A turbomolecular pump, built 1,000 times a year, needs its one-piece rotor, which runs anticlockwise seen from the inlet at 48,000 rpm and up to 120 °C. From the seat at its lower end (0), it is centred in a 24 mm steel cup up to +5.5 mm and clamped with 10 kN by an M10 nut and 20 mm washer on a shaft that ends at +46 mm; four plain drag discs run in slots 3.8 mm high and 137.2 mm across, centred at +8, +17, +26 and +35 mm, in drag stators of 71 mm bore whose top lies at +44 mm. Eight bladed rows run in a 158 mm bore, below, between and above seven stators of 71 mm bore, whose undersides lie at +50, +59, +68, +79.5, +91, +105 and +122 mm and which are 3.1 to 6.5 mm high, with vanes at 16° at the bottom to 44° at the top; a screen lies at +147 mm, and balancing must be possible from the inlet.

At 156 mm across the tips run at 392 m/s, with 1 mm to the bore. Strength for weight decides the material: forged 7075, turned and then five-axis milled in one piece, so no joint carries the blades.

- Blade angles rise from 16° at the bottom to 40° at the inlet, against the stators' lean. The flat lower rows compress; the steep top row captures.
- Blades thin from 1.2 to 0.8 mm. An even blade in the top row would see 169 MPa at its root; the taper brings the mean to about 140 MPa. Root fillets are 1 to 1.5 mm.
- The discs are 136 x 3 mm, leaving 0.4 mm above and below.
- The 24.02 mm spigot sits inside the steel cup, so heat tightens it.
- A 32 mm hollow from the top lets nut and washer sit low, at +32 mm.
- Twelve M3 holes in the top face take balancing screws.

CAD program (CadQuery, mm):

```python
"""Rotor, at its height in the pump: its seat, the brief's 0, lies at z = 130."""

from math import cos, radians, sin, tan
import cadquery as cq

DECK = 129
SLIP = 0.1
ROTOR_FIT = 0.02
HUB_FLOOR = 129
SPIGOT_D, SHIM_T = 24, 1
DISCS = 4
DISC_D = 136
DISC_T = 3
DRAG_PITCH = 9
DRAG_TOP = DECK + (DISCS + 1) * DRAG_PITCH
ROTOR_D, DRUM_D, HOLLOW_D, ROTOR_BORE, HOLLOW_Z = 156, 66, 32, 11, 162
ROTOR_Z, DISC_ROOT_R, SPIGOT_ROOT_R = DECK + DRAG_PITCH - DISC_T / 2, 2.3, 0.8
BLADE_T, BLADE_EDGE, BLADE_GAP = (1.2, 0.8), 0.3, 1  # thickness at root and tip, at the edges; running gap
ROWS = [(4, 16, 28, 54, 1), (4, 16, 28, 54, 1), (4, 16, 28, 54, 1), (5.5, 20, 26, 50, 1.25), (5.5, 24, 28, 50, 1.5),
        (7, 28, 26, 46, 1.5), (9, 34, 20, 42, 1.5), (12, 40, 16, 36, 1.5)]  # height, angle, blades, root radius, fillet
STATORS = {"A": (5, 16, 54), "B": (6, 22, 50), "C": (7, 28, 46), "D": (8, 36, 42), "E": (9, 44, 39)}  # room, angle, root radius
STAGES = "AABBCDE"
TRIM_HOLES = 12
TRIM_CIRCLE = 54
TRIM_DEEP = 5
ROW_Z = [DRAG_TOP + BLADE_GAP + sum(ROWS[k][0] + STATORS[STAGES[k]][0] for k in range(i)) for i in range(len(ROWS))]
ROTOR_TOP = ROW_Z[-1] + ROWS[-1][0]


def polar(r, angle):
    return r * cos(radians(angle)), r * sin(radians(angle))


def circle_of(d, count, start=0):
    return [polar(d / 2, start + 360 * i / count) for i in range(count)]


BALANCE_HOLES = circle_of(TRIM_CIRCLE, TRIM_HOLES)


def disc(d, z, thickness):
    return [(DRUM_D, z, -DISC_ROOT_R), (d, z), (d, z + thickness), (DRUM_D, z + thickness, -DISC_ROOT_R)]


SPIGOT_Z = HUB_FLOOR + SHIM_T
ROTOR = ([(SPIGOT_D + ROTOR_FIT, SPIGOT_Z, 0.3), (SPIGOT_D + ROTOR_FIT, ROTOR_Z, -SPIGOT_ROOT_R),
          *[p for i in range(DISCS) for p in disc(DISC_D, ROTOR_Z + i * DRAG_PITCH, DISC_T)][1:],
          *[p for z, row in zip(ROW_Z, ROWS) for p in disc(2 * row[3], z, row[0])][:-1]],
         [(ROTOR_BORE, SPIGOT_Z, 0.5), (ROTOR_BORE, HOLLOW_Z), (HOLLOW_D, HOLLOW_Z, 2), (HOLLOW_D, ROTOR_TOP, 1)])


def turned(section):
    """A section revolved about Z."""
    points = section[0] + section[1][::-1]
    half = cq.Sketch().polygon([(p[0] / 2, p[1]) for p in points + points[:1]])
    for d, z, size in (p for p in points if len(p) == 3):
        corner = half.reset().vertices(cq.selectors.NearestToPointSelector((d / 2, z, 0)))
        half = corner.chamfer(size) if size > 0 else corner.fillet(-size)
    return cq.Workplane("XZ").placeSketch(half.reset()).revolve(360, (0, 0, 0), (0, 1, 0))


def round_bar(r, height):
    """A cylinder about the origin, its seam turned away from the blade on +X."""
    return cq.Workplane("XY").cylinder(height, r).rotate((0, 0, 0), (0, 0, 1), 90)


def rotor_blade(z, height, angle, root, radius):
    """One blade along +X, thinning outward from its root fillets; its upper edge leads when the rotor turns anticlockwise."""
    run = (height / 2 - BLADE_EDGE) / tan(radians(angle))
    ends = list(zip((root - 3, ROTOR_D / 2 + 1), BLADE_T))
    corners = [(x, way, thickness / 2) for way in (-1, 1) for x, thickness in ends[::-way]]
    outline = (
        cq.Workplane("XY", origin=(0, 0, -height / 2))
        .polyline([(x, way * (run + half / sin(radians(angle)))) for x, way, half in corners])
        .close()
        .extrude(height)
        .intersect(round_bar(ROTOR_D / 2, 2 * height))
    )
    blade = (
        cq.Workplane(cq.Plane((0, 0, 0), (1, 0, 0), (0, *polar(1, angle))))
        .polyline([(x, way * half) for x, way, half in corners])
        .close()
        .extrude(root, both=True)
        .union(round_bar(root - SLIP / 2, root))
        .intersect(cq.Workplane("XY").box(ROTOR_D, 2 * run + 6, root, centered=(False, True, True)))
        .edges("%ELLIPSE")
        .fillet(radius)
        .intersect(outline)
    )
    return blade.translate((0, 0, z + height / 2)).val()


blades = [blade.moved(cq.Location((0, 0, 0), (0, 0, 1), 360 * i / count))
          for z, (height, angle, count, root, radius) in zip(ROW_Z, ROWS)
          for blade in [rotor_blade(z, height, angle, root, radius)] for i in range(count)]
rotor = (
    turned(ROTOR)
    .copyWorkplane(cq.Workplane("XY", origin=(0, 0, ROTOR_TOP)))
    .pushPoints(BALANCE_HOLES)
    .cboreHole(2.5, 3, TRIM_DEEP, TRIM_DEEP + 2)
)

result = cq.Workplane(obj=rotor.val().fuse(*blades).clean())
```
